- One of two plates on the sides of a crane boom's last section. They carry the hook below it and a cylinder's end above it.
- Datum: the hook pin's axis; x towards the boom's tip.
- Section: 63.5 mm wide, from 35 to 168 above the datum, ending at x = 35.
- Hook pin: 30 mm in diameter, with a flat 13.5 mm from its axis. It must not turn.
- The cylinder pushes 249 above the datum on a cross plate between the two, from x = −35 to −16, with 41.2 kN along x.
- Hook load: 7.06 kN rated; the load limiter lets through up to 35 kN with the boom drawn in and steep.
- Closed, the next section's mouth ends at x = −80 at mid-height, and at x = −66 at its lower edge, 22 above the datum. A collar under that mouth reaches from x = −97 to −78, and from 0 to 22 above the datum.
- Outdoors. 40 a year.

The cylinder's push acts 80 mm above the section and governs the plate. Standing on edge along the push, the plate is stiff just where it needs to be. At the section's roof it is about 95 mm wide, so two plates of 9.53 mm S355 see 41,200 × 80.5 / (2 × 9.53 × 95² / 6) = 116 MPa. The horn above tapers up to the cross plate.

The same laser-cut piece reaches down to the hook pin. Its hole has a flat side that meets the pin's flat and stops it from turning. A circlip at each end of the pin, outside the plates, stops it from sliding out, so no keeper is needed. Even 35 kN on the hook presses each hole with only 17,500 / (30 × 9.53) = 61 MPa.

The back edge slopes and ends in a hollow that goes round the next section's mouth when the boom is closed. There is also a 21 mm eye behind the hook pin and a 16 mm hole near the front edge. With the boom closed, the eye's rim stands only 1.6 mm from the collar under that mouth.

CAD program (OpenSCAD, mm):

```openscad
// Head plate. The origin is the boom's pivot pin, with x towards the tip and y up; the hook pin's axis, the brief's datum, lies at (1655, 66).

$fn = 96;

T10 = 9.53;
PIN_PLAY = 0.3;   // a pin in a laser-cut lug
PIN_FLAT = 0.45;  // times its diameter, from a pin's axis to the flat that keeps it from turning in its lugs
LEG_PIN_D = 30;
TELE_V = 315;
SADDLE_U = [1474, 1532, 1620];
HOOK_U = 1655;
HOOK_V = 66;

// The direction from a circle's centre to where the band leaves it for the next circle.
function way(a, b) =
    atan2(b.y - a.y, b.x - a.x) - acos((a[2] - b[2]) / norm([b.x - a.x, b.y - a.y]));

// An angle brought into 0 to 360.
function turn(a) = a - 360 * floor(a / 360);

// The face inside a band laid anticlockwise round circles [x, y, radius]; a negative radius is a hollow.
module belt(circles) {
    n = len(circles);
    ways = [for (k = [0:n - 1]) way(circles[k], circles[(k + 1) % n])];
    polygon([
        for (k = [0:n - 1])
            let (
                c = circles[k],
                start = ways[(k + n - 1) % n],
                sweep = turn(ways[k] - start) - (c[2] < 0 ? 360 : 0),
                steps = max(1, ceil(abs(sweep) * $fn / 360))
            )
            for (i = [0:steps])
                let (a = start + sweep * i / steps)
                [c.x + c[2] * cos(a), c.y + c[2] * sin(a)]
    ]);
}

// A hole for a pin with its flat, which faces that angle.
module pin_hole(d, angle = 0) {
    r = (d + PIN_PLAY) / 2;
    x = PIN_FLAT * d + PIN_PLAY / 2;
    rotate(angle)
        intersection() {
            circle(r);
            translate([x - 3 * r, -1.5 * r]) square(3 * r);
        }
}

linear_extrude(T10)
    difference() {
        belt([
            [HOOK_U, HOOK_V, 34],
            [1680, 160, 12],
            [1670, 238, 10],
            [SADDLE_U[2] + 10, TELE_V + 10, 26],
            [1594, 232, 10],
            [1594, 102, -10],
            [1598, 58, 21]
        ]);
        translate([HOOK_U, HOOK_V]) pin_hole(LEG_PIN_D, -90);
        translate([1598, 58]) circle(d = 21);
        translate([1668, 170]) circle(d = 16);
    }
```
